A floating scraper hangs on two arms. This piece joins one arm to the carrier's cross tube and also limits the float. Lengths are ahead of the robot's rear axle, heights from the floor, widths from the middle.

The arm's inner face is at 313 mm; its two M10 screws sit at 951 mm ahead, 66 mm high, and 1,030 mm ahead, 52 mm high. The tube, 50 mm long fore and aft and 40 mm high, meets the inner side, centred 1,026 mm ahead and 52 mm high.

All this swings about a pivot 652 mm ahead and 80 mm high, and must stop 2.6 degrees down and 2.5 degrees up. The chassis side wall, 294 to 306 mm out, ends 925 mm ahead. A notch there is 32 mm deep, from 71.6 to 107.9 mm high.

Loads: 4.3 kN fore and aft from the arm, and 500 N on the stop when the robot is hoisted. Slurry. 800 a year; the tumbler takes 300 mm.

The stop sets the thickness. The arm's face lies 7 mm outside the side wall, so a 12 mm plate reaches 5 mm into the wall's notch and needs no extra stop piece. The same 12 mm gives full threads for the two M10 screws.

The plate has a broad front, 49 mm high, for the tube's weld, and a tail that runs back 25 mm into the notch. The tail is 12 mm high, from 84 to 96 mm. That leaves about 12 mm below and above it, which is the travel asked for at 273 mm from the pivot.

With the scraper hanging, the tail rests on the notch's front edge, 9 mm from its root, and 500 N there bends the root with 500 x 9 / 288 mm³ = 16 MPa. Even at the tail's end, 34 mm out, it would be only 59 MPa. Stainless 304 stands the slurry and welds to the tube. The outline is laser-cut, and at 156 mm long it fits the tumbler.

The part in FreeCAD (millimetres):

```python
"""Carrier end. Its tail reaches into the notch of the side wall.

x is measured from the rear axle and is negative ahead of it, y is the height from the floor, and z runs through the plate's thickness from 0."""

import math

import FreeCAD as App
import Part
from FreeCAD import Vector

SIDE_FRONT = -925
ARM_BOLTS = [(-951, 66), (-1030, 52)]
END_T = 12
TAIL_ZS = (84, 96)


def outline(points):
    """A face through (x, y, corner radius)."""
    corners = [Vector(x, y, 0) for x, y, r in points]
    arcs = []
    for i, p in enumerate(corners):
        r = points[i][2]
        to_last = (corners[i - 1] - p).normalize()
        to_next = (corners[(i + 1) % len(corners)] - p).normalize()
        inward = (to_last + to_next).normalize()
        half = to_last.getAngle(to_next) / 2
        reach = r / math.tan(half)
        middle = p + inward * (r / math.sin(half) - r)
        arcs.append((p + to_last * reach, middle, p + to_next * reach))

    edges = []
    for i, arc in enumerate(arcs):
        edges.append(Part.LineSegment(arcs[i - 1][2], arc[0]).toShape())
        edges.append(Part.Arc(*arc).toShape())
    return Part.Face(Part.Wire(edges))


def holes(points, d):
    """Right through the plate."""
    return [Part.makeCylinder(d / 2, END_T + 2, Vector(x, y, -1)) for x, y in points]


low, high = TAIL_ZS
plate = outline([(SIDE_FRONT + 25, low, 3), (SIDE_FRONT + 25, high, 3), (-960, high, 20), (-1000, 75, 10), (-1056, 75, 3), (-1056, 26, 3),
                 (-1000, 26, 15), (SIDE_FRONT - 9, 48, 10), (SIDE_FRONT - 9, low, 4)]).extrude(Vector(0, 0, END_T))

result = plate.cut(holes(ARM_BOLTS, 10))
Part.show(result)
```
